Needed: 90 a year of a support that tilts a joint seat on the base of a motion platform, indoors.

Datum: the centre of the base's flat pad, 240 mm square; y points outward, z up.
- The pad has six M12 threads at x = ±45, y = -40, 10 and 60, and two 8 mm dowels at x = 0, y = -40 and 60, standing 13 mm proud.
- The seat's underside, 200 x 200 mm, lies in a plane through z = 55 that rises outward at 25°. It goes on after the M12 screws and hides them.
- In that plane, from its centre, the seat is held by M10 screws at (±85, ±40), which reach 13 mm down, and by 8 mm dowels at (±85, 0), which reach 17 mm down.
- Two legs push or pull on the seat with up to 8.1 kN each.

A solid wedge of this size is 200 × 200 × 55 mm, or 2.2 litres of metal. Milling it from a block wastes most of another wedge, so it is sand-cast in grey iron. The sides have 1° of draft; underside and slope are machined, since both locate something.

The seat hides the M12 screws, so they must go in first. A pocket of 132 x 146 mm opens through the slope and gives them room. It also removes about 0.8 litre of iron. Its floor is 16 mm thick, its walls have 2° of draft, and its bottom edge has a 6 mm radius. Spot faces of 22 mm diameter at z = 14 give the screw heads a flat seat in the cast floor.

The side walls are about 33 mm thick at mid-height. They hold the M10 threads, 17.5 mm deep, and the reamed dowel holes, 17 mm deep. If both legs pull at full force, the M12 screws carry 16.2 / 6 = 2.7 kN each on average; tipping adds to the outer ones.

The model, in build123d:

```python
"""Wedge."""

from math import radians, tan
from build123d import *

TAP_DRILL = {3: 2.5, 5: 4.2, 6: 5, 8: 6.8, 10: 8.5, 12: 10.2}
CLEARANCE = {3: 3.4, 4: 4.5, 5: 5.5, 6: 6.6, 8: 9, 10: 11, 12: 13.5}
DOWEL_D = 8
DOWEL_HOLE = 17
DRILL_PAST = 2.5  # a blind hole is drilled this much deeper than it is tapped or reamed
WEDGE, WEDGE_H, WEDGE_ANGLE = 200, 55, 25
WEDGE_DRAFT = 1  # of the casting's sides
POCKET, POCKET_Y, POCKET_FLOOR, POCKET_ROUND, POCKET_FILLET, POCKET_DRAFT = (132, 146), 8, 16, 16, 6, 2
SPOT_D, SPOT_Z = 22, 14  # seats of the screws' heads
WEDGE_SCREWS = [(x, y) for x in (-45, 45) for y in (-40, 10, 60)]
WEDGE_DOWELS = [(0, -40), (0, 60)]
LOWER_SEAT = (200, 110)
SEAT_SCREW_EDGE, SEAT_SCREW_Y, SEAT_THREAD = 15, 40, 17.5
DOWN = (Align.CENTER, Align.CENTER, Align.MAX)


def grid_of(x, y):
    return [(-x, -y), (x, -y), (x, y), (-x, y)]


SLOPE = Pos(0, 0, WEDGE_H) * Rot(WEDGE_ANGLE, 0, 0)


def seat_screws(seat):
    return grid_of(seat[0] / 2 - SEAT_SCREW_EDGE, SEAT_SCREW_Y)


def seat_dowels(seat):
    return [(side * (seat[0] / 2 - SEAT_SCREW_EDGE), 0) for side in (-1, 1)]


def rounded_outline(corners, plane=Plane.XY):
    with BuildSketch(plane) as outline:
        Polygon(*[corner[:2] for corner in corners], align=None)
        for x, y, radius in (corner for corner in corners if len(corner) == 3):
            fillet(outline.vertices().sort_by_distance((x, y))[0], radius)
    return outline.sketch


def sink(d, depth):
    """A flat-bottomed hole below each current location."""
    Cylinder(d / 2, depth, align=DOWN, mode=Mode.SUBTRACT)


def tapped(m, depth):
    sink(m, depth)
    sink(TAP_DRILL[m], depth + DRILL_PAST)


def reamed(d, depth):
    sink(d, depth)
    sink(d - 0.2, depth + DRILL_PAST)


def on_top(z, holes):
    return [Pos(x, y, z) for x, y in holes]


def wedge_casting(stock=0):
    """With stock on the underside and on the slope."""
    foot = WEDGE + 2 * (WEDGE_H + stock) * tan(radians(WEDGE_DRAFT))
    with BuildPart() as casting:
        extrude(rounded_outline(grid_of(foot / 2, foot / 2), Plane.XY.offset(-stock)), 2 * WEDGE_H + 2 * stock, taper=WEDGE_DRAFT)
        with BuildSketch(Plane.XY.offset(POCKET_FLOOR)):
            with Locations((0, POCKET_Y)):
                RectangleRounded(*POCKET, POCKET_ROUND)
        extrude(amount=2 * WEDGE_H, taper=-POCKET_DRAFT, mode=Mode.SUBTRACT)
        fillet(casting.faces().filter_by(Plane.XY).sort_by(Axis.Z)[1].edges(), POCKET_FILLET)
        split(bisect_by=Plane(SLOPE).offset(stock), keep=Keep.BOTTOM)
    return casting.part


casting = wedge_casting()
with BuildPart() as wedge:
    add(casting)
    with Locations(*on_top(POCKET_FLOOR + POCKET_FILLET, WEDGE_SCREWS)):
        CounterBoreHole(CLEARANCE[12] / 2, SPOT_D / 2, POCKET_FLOOR + POCKET_FILLET - SPOT_Z)
    with Locations(*WEDGE_DOWELS):
        Hole(DOWEL_D / 2)
    with Locations(*[SLOPE * Pos(x, y) for x, y in seat_screws(LOWER_SEAT)]):
        tapped(10, SEAT_THREAD)
    with Locations(*[SLOPE * Pos(x, y) for x, y in seat_dowels(LOWER_SEAT)]):
        reamed(DOWEL_D, DOWEL_HOLE)

result = wedge.part
```
